Twenty times a year we need the floor of a service platform that projects 1,400 mm from the end of a gantry girder and is 1,800 mm wide. From the girder's end and the platform's centreline, it rests on an upright root plate at the girder and on four 10 mm ribs running outward, 295 and 885 mm to each side. It carries two wire drums, 500 mm across and 260 kg each, centred 1,040 mm out and 560 mm to each side, and two fitters. Two 110 kg control cabinets stand on it too, held by M10 × 16 screws through 6 mm lugs, 430 mm out and 335 and 815 mm to each side.

The floor spans 580 mm between ribs, and each drum stands almost midway between two of them. Its 2.55 kN spreads over 500 mm, which bends the plate with 0.21 kN m. On a strip 500 mm wide and 10 mm thick that is 25 MPa.

Strength alone would allow thinner plate, but the cabinets' screws settle it. They reach 10 mm below their lugs, so a 10 mm plate gives them a full M10 thread and no nuts are needed underneath.

I use one laser-cut sheet of S235, 1,400 × 1,800 mm, with four tapped holes. A single piece leaves no joint to trip on or to weld on the walking side. It weighs about 198 kg, so it goes on by crane. The outline is broken by 0.4 mm on both faces.

The model, in build123d:

```python
"""Extension deck."""

from build123d import *

EDGE_BREAK, HAND_HOLE = 0.4, 105
GIRDER_W = 1800
DECK_T = 10
EXTENSION_L = 1400
CONTROLLER = (600, 450, 900)
AISLE = 700
CENTRE = [(0, 0)]


def spaced(count, pitch):
    return [(k - (count - 1) / 2) * pitch for k in range(count)]


def grid(dx, dy, about=CENTRE, nx=2, ny=2):
    return [(x + a, y + b) for x, y in about for a in spaced(nx, dx) for b in spaced(ny, dy)]


CONTROLLERS_AT = [(430, y) for y in spaced(2, AISLE + CONTROLLER[1])]


def holes(d, spots=CENTRE):
    """Round holes in the sketch that is being drawn."""
    with Locations(*spots):
        Circle(d / 2, mode=Mode.SUBTRACT)


def handled(face):
    """A face's outline and its large openings."""
    return [wire for wire in face.wires() if max(wire.bounding_box().size) > HAND_HOLE]


def break_edges(plate, size=EDGE_BREAK):
    """Breaks the cut edges round a piece's top and bottom faces."""
    chamfer([edge for face in plate.faces().filter_by(Axis.Z) for wire in handled(face) for edge in wire.edges()], size)


with BuildPart() as plate:
    with BuildSketch():
        Rectangle(EXTENSION_L, GIRDER_W, align=(Align.MIN, Align.CENTER))
        holes(10, grid(0, CONTROLLER[1] + 30, CONTROLLERS_AT, nx=1))
    extrude(amount=DECK_T)
    break_edges(plate)

result = plate.part
```
